- The fixed part of a 200 W outrunner motor on a quadcopter arm. It holds the stator and both bearings. 1,200 a year.
- Heights are from the arm's top face, on which it stands.
- Arm: M3 screws from below reach 4 into the base, one pair 16 apart, the other 19 apart and square to it.
- Bearings: two 684 (4 x 9 x 4), lower faces at 0.2 and 7.6. The upper one carries downward thrust, the lower one upward thrust, 8 N in flight.
- Stator: bore 11.04, underside at 6.6, 4 high; its coils hang 1.3 lower. Reaction torque 0.095 N m.
- Rotor: a ring of 27.9 outside diameter turns with its lower edge at 5.5; a 7 mm flange on the shaft turns at 12.3.
- The windings need cooling air. Dust and damp outdoors.

Both bearing seats and the stator's seat must share one axis, so this is a turned part, in 6061-T6 for low mass and clean threads.

A tube of 11 mm carries the stator outside and the bearings inside, with 1 mm of wall between. The bearings press into seats of 8.99 mm, against the two ends of a shoulder bored to 8 mm. The shoulder takes thrust both ways and sets the bearing centres 7.4 mm apart. A step of 12.4 mm diameter stops the stator at its height, and the adhesive on the tube takes the torque.

The floor is 5 mm high, 0.5 mm below the turning ring and 0.3 mm below the coils. Most of it is milled away: four legs, 6 mm wide, lie where the screws come and leave 1.5 mm beside each M3 thread. They carry a rim 1.2 mm high. The windows between them let air through to the windings. Black anodising protects the surface.

The part in build123d (millimetres):

```python
"""Motor base."""

import math
from build123d import *

MOTOR_HOLES = (16, 19)  # 22xx motor cross, M3
BELL_D = 27.9
PAST_RIM = BELL_D / 2 + 2
BASE_H, BASE_FOOT_D, BASE_RIM, BASE_LEGS, BASE_LEG_W = 5, 24.6, 1.2, 4, 6
BASE_WINDOW = (6.8, 12.4)  # radii
STEP_D, TUBE_OD, TUBE_TOP = 12.4, 11, 11.6
BEARING_D = 9
BEARING_W = 4
LOWER_BEARING_Z, SHOULDER_BORE, SEAT_D = 0.2, 8, BEARING_D - 0.01
UPPER_BEARING_Z = TUBE_TOP - BEARING_W
STATOR_Z = 6.6
VENT_CORNER = 1.3
LEAD_IN = 0.3
MOTOR_SCREWS = [(way * span / 2 * math.cos(math.radians(a)), way * span / 2 * math.sin(math.radians(a)))
                for span, a in zip(MOTOR_HOLES, (45, -45)) for way in (1, -1)]


def turned(*profile):
    """The section of a round piece about z, from its (radius, height) corners."""
    with BuildSketch(Plane.XZ) as section:
        with BuildLine():
            Polyline(*profile, close=True)
        make_face()
    return section.sketch


def sector(radii, count, web, corner):
    """The opening between two of count webs; its middle lies on +x."""
    with BuildSketch() as opening:
        Circle(radii[1])
        Circle(radii[0], mode=Mode.SUBTRACT)
        apex = web / 2 / math.sin(math.pi / count)
        reach = 2 * radii[1]
        Polygon((apex, 0), (apex + reach, -reach * math.tan(math.pi / count)), (apex + reach, reach * math.tan(math.pi / count)), align=None, mode=Mode.INTERSECT)
        fillet(opening.vertices(), corner)
    return opening.sketch


BASE_OUTSIDE = ((BASE_FOOT_D / 2, 0), (BELL_D / 2, BASE_H - BASE_RIM), (BELL_D / 2, BASE_H), (STEP_D / 2, BASE_H), (STEP_D / 2, STATOR_Z),
                (TUBE_OD / 2, STATOR_Z), (TUBE_OD / 2, TUBE_TOP - LEAD_IN), (TUBE_OD / 2 - LEAD_IN, TUBE_TOP))

seat, shoulder = SEAT_D / 2, SHOULDER_BORE / 2
with BuildPart() as base:
    revolve(turned(*BASE_OUTSIDE, (seat + LEAD_IN, TUBE_TOP), (seat, TUBE_TOP - LEAD_IN), (seat, UPPER_BEARING_Z), (shoulder, UPPER_BEARING_Z),
                   (shoulder, LOWER_BEARING_Z + BEARING_W), (seat, LOWER_BEARING_Z + BEARING_W), (seat, LEAD_IN), (seat + LEAD_IN, 0)), Axis.Z)
    with BuildSketch():  # four legs carry the rim
        with PolarLocations(0, BASE_LEGS):
            add(sector((BASE_WINDOW[0], PAST_RIM), BASE_LEGS, BASE_LEG_W, VENT_CORNER))
    extrude(amount=BASE_H - BASE_RIM, mode=Mode.SUBTRACT)
    with BuildSketch():
        with PolarLocations(0, BASE_LEGS):
            add(sector(BASE_WINDOW, BASE_LEGS, BASE_LEG_W, VENT_CORNER))
        with Locations(*MOTOR_SCREWS):
            Circle(3 / 2)  # M3
    extrude(amount=BASE_H, mode=Mode.SUBTRACT)

result = base.part
```
